A worm gearmotor rides on the end of a camshaft, and something has to stop it turning with the shaft. Please design that piece. It ties the gearbox's outer face to the carrier plate below.

Take the shaft axis as datum; it lies 52 mm above the carrier's top. The gearbox face is 80 mm wide and has four M6 threads, 10 deep, on a 65 mm circle at 45° to the vertical. The shaft ends 3 mm inside that face. In the carrier are two M6 clearance holes, 6 mm outboard of the gearbox face and 34 mm either side of the axis; their screws reach 10 mm above the carrier.

Starting torque and the motor's overhang add up to 37 N m at worst, either way. Space outboard is free. Dry indoor air. We build two a year.

The load is a pure turning moment in the plane of the gearbox face, so a flat plate standing on the carrier takes it along its stiff direction. It is 6061-T6, 84 wide, 94 high and 12 mm thick, milled in two set-ups.

The thickness comes from the foot. The carrier's screws enter the lower edge 6 mm outboard of the gearbox, which is the middle of a 12 mm plate, and an M6 thread then has 3 mm of metal on each side. The two screws are 68 mm apart, so 37 N m puts 37 / 0.068 = 544 N on one of them, little for an M6.

Four plain 6.6 mm holes match the gearbox's circle, and M6 × 20 screws reach 8 mm into its threads. No hole is needed in the middle, because the shaft stops short of the face. The plate closes the hollow shaft's end.

The model, in CadQuery:

```python
"""Torque plate. z = 0 is the carrier's top; the shaft's axis runs along x at y = 90, z = 52, and the gearbox's outer face lies at x = -171."""

import cadquery as cq

PITCH = 1  # M6, ISO 261
CLEARANCE = 6.6  # M6, ISO 273
CENTRES, CAM_Z = 90, 52
GEARBOX_X = -171
PLATE_T = 12
PLATE_W = 2 * 42
PLATE_H = CAM_Z + 42
TAP_D, TAP_DEPTH = 6, 12
CORE_D, CORE_DEPTH = TAP_D - PITCH, TAP_DEPTH + 3 * PITCH

plate = cq.Workplane("XY", origin=(GEARBOX_X - PLATE_T / 2, CENTRES, 0)).box(
    PLATE_T, PLATE_W, PLATE_H, centered=(True, True, False)
)

# gearbox screws
plate = (
    plate.copyWorkplane(cq.Workplane("YZ", origin=(GEARBOX_X, CENTRES, CAM_Z)))
    .polarArray(65 / 2, 45, 360, 4)
    .hole(CLEARANCE)
)

# torque screws, tapped from below
plate = (
    plate.copyWorkplane(cq.Workplane("XY", origin=(GEARBOX_X - PLATE_T / 2, CENTRES, 0)))
    .pushPoints([(0, -34), (0, 34)])
    .circle(CORE_D / 2)
    .cutBlind(CORE_DEPTH)
    .pushPoints([(0, -34), (0, 34)])
    .circle(TAP_D / 2)
    .cutBlind(TAP_DEPTH)
)

result = plate
```
